One fin stands at each wing tip of a tailless drone. It keeps the aircraft straight in flight and carries the tail on landing. This is the right one.

Datum: 4 mm ahead of the wing tip's leading edge and 2 mm above it; distances aft and up, in mm.
- Four M3 screws from outside at (24.4, 5.0), (78.5, 6.5), (56.9, −19.2) and (87.9, −19.9), heads flush.
- The wing's bracket backs it down to 29.5 below the datum, and is 40 wide there, ending 94 aft.
- Side area: at least 220 cm².
- The lower edge must lie 90 to 110 below the datum, to hold the propeller's tail end off the ground.
- It slides on grass, takes 175 N upward at touchdown, and 50 N sideways at the front of that edge.
- Crews replace it in the field, so it should be cheap.

A fin that lands is a wearing part, so it should be a plain plate. The sideways load acts about 82 mm from the bracket's nearest corner and gives 4.1 N m. If only a strip as wide as the bracket's 40 mm works, a 4 mm plate sees 38 MPa. Birch plywood bears that along its face grain, where it is good for some 65 MPa, but not across it, where three plies hold only about 10. So the face grain must run from the bracket toward the front of the lower edge, sloping down aft at about 50°. Plywood is also light and routes quickly.

The swept outline reaches 97 mm below the datum and 101 above, and gives about 246 cm². The lower edge runs level for some 85 mm, so it slides.

Both faces are rounded by 1.5 mm all round the edge, which keeps paint on. The outline's corners have a 2 mm radius, and the notch in the rear edge has 4 mm, because a sharp inner corner would split first.

Four countersinks take the heads flush; the wood round them is to be tested at the touchdown load. A shallow line, 0.4 mm deep, runs across the outer face from the front point to the notch.

The model, in OpenSCAD:

```openscad
// Right fin.

$fn = 96;
eps = 0.01;

ROOT_Y = 287;  // leading edge at the root joint
ROOT_Z = 2;
PANEL = 592;
INCIDENCE = 1.3;
DIHEDRAL = 2.8;
FIN_APEX = [679, 12];
FIN = [[0, 0], [139, -97], [225, -97], [181, -21], [136, 3], [170, 22], [189, 101], [98, 101]];  // aft of and above the apex
NOTCH = 4;  // index of the notch in FIN
FIN_THICK = 4;
FIN_EDGE = 1.5;
FIN_CORNER = 2;
FIN_NOTCH = 4;
FIN_SEAM = 0.4;  // depth of the line on the outer face, from the apex to the notch
FIN_SCREWS = [[416, -4.5], [470, -1.7]];
FLANGE_SCREWS = [[449, -28], [480, -28]];
SCREW_R = 1.7;
SCREW_HEAD_R = 3.4;
CORNER_STEPS = 16;
EDGE_STEPS = 12;

function unit(v) = v / norm(v);

// A wing screw's axis, aft of and above the apex
function fin_screw(screw) =
    let (z = PANEL * sin(DIHEDRAL) + screw.y * cos(DIHEDRAL))
    [ROOT_Y + screw.x * cos(INCIDENCE) + z * sin(INCIDENCE),
     ROOT_Z - screw.x * sin(INCIDENCE) + z * cos(INCIDENCE)] - FIN_APEX;

// The outline with rounded corners, moved inwards by inset; the notch has a negative radius
function fin_outline(inset = 0) = [
    for (i = [0 : len(FIN) - 1])
        let (
            p = FIN[i],
            d1 = unit(p - FIN[(i + len(FIN) - 1) % len(FIN)]),
            d2 = unit(FIN[(i + 1) % len(FIN)] - p),
            n1 = [d1.y, -d1.x],
            n2 = [d2.y, -d2.x],
            r = i == NOTCH ? -FIN_NOTCH : FIN_CORNER,
            centre = p - r * (n1 + n2) / (1 + n1 * n2),
            start = atan2(n1.y, n1.x),
            turn = atan2(cross(d1, d2), d1 * d2)
        )
        for (k = [0 : CORNER_STEPS])
            let (a = start + turn * k / CORNER_STEPS)
            centre + (r - inset) * [cos(a), sin(a)]
];

// Flat plate with both rims rounded, centred on z = 0
module fin_plate() {
    flat = FIN_THICK / 2 - FIN_EDGE;
    // [inset, height] up the rounded rim
    rim = [
        for (side = [-1, 1], k = [0 : EDGE_STEPS])
            let (a = 90 * (side < 0 ? k / EDGE_STEPS - 1 : k / EDGE_STEPS))
            [FIN_EDGE * (1 - cos(a)), side * flat + FIN_EDGE * sin(a)]
    ];
    n = len(fin_outline());
    last = len(rim) - 1;
    points = [for (s = rim) for (p = fin_outline(s[0])) [p.x, p.y, s[1]]];
    sides = [
        for (j = [0 : last - 1], i = [0 : n - 1])
            let (
                a = j * n + i,
                b = j * n + (i + 1) % n,
                c = b + n,
                d = a + n
            )
            each [[a, d, c], [a, c, b]]
    ];
    polyhedron(
        points = points,
        faces = concat(
            [[for (i = [0 : n - 1]) i]],
            sides,
            [[for (i = [n - 1 : -1 : 0]) last * n + i]]
        )
    );
}

// Countersunk hole down from z = 0
module screw_hole() {
    sink = SCREW_HEAD_R - SCREW_R;
    translate([0, 0, -FIN_THICK - eps])
        cylinder(r = SCREW_R, h = FIN_THICK + 2 * eps);
    translate([0, 0, -sink])
        cylinder(r1 = SCREW_R, r2 = SCREW_HEAD_R + eps, h = sink + eps);
}

module left_fin() {
    rotate([90, 0, 90])
        difference() {
            fin_plate();
            for (screw = concat(FIN_SCREWS, FLANGE_SCREWS))
                translate([fin_screw(screw).x, fin_screw(screw).y, FIN_THICK / 2])
                    screw_hole();
            translate([0, 0, FIN_THICK / 2])
                rotate([0, 0, atan2(FIN[NOTCH].y, FIN[NOTCH].x)])
                    rotate([0, 90, 0])
                        cylinder(r = FIN_SEAM, h = norm(FIN[NOTCH]) + FIN_NOTCH, $fn = 4);
        }
}

mirror([1, 0, 0])
    left_fin();
```
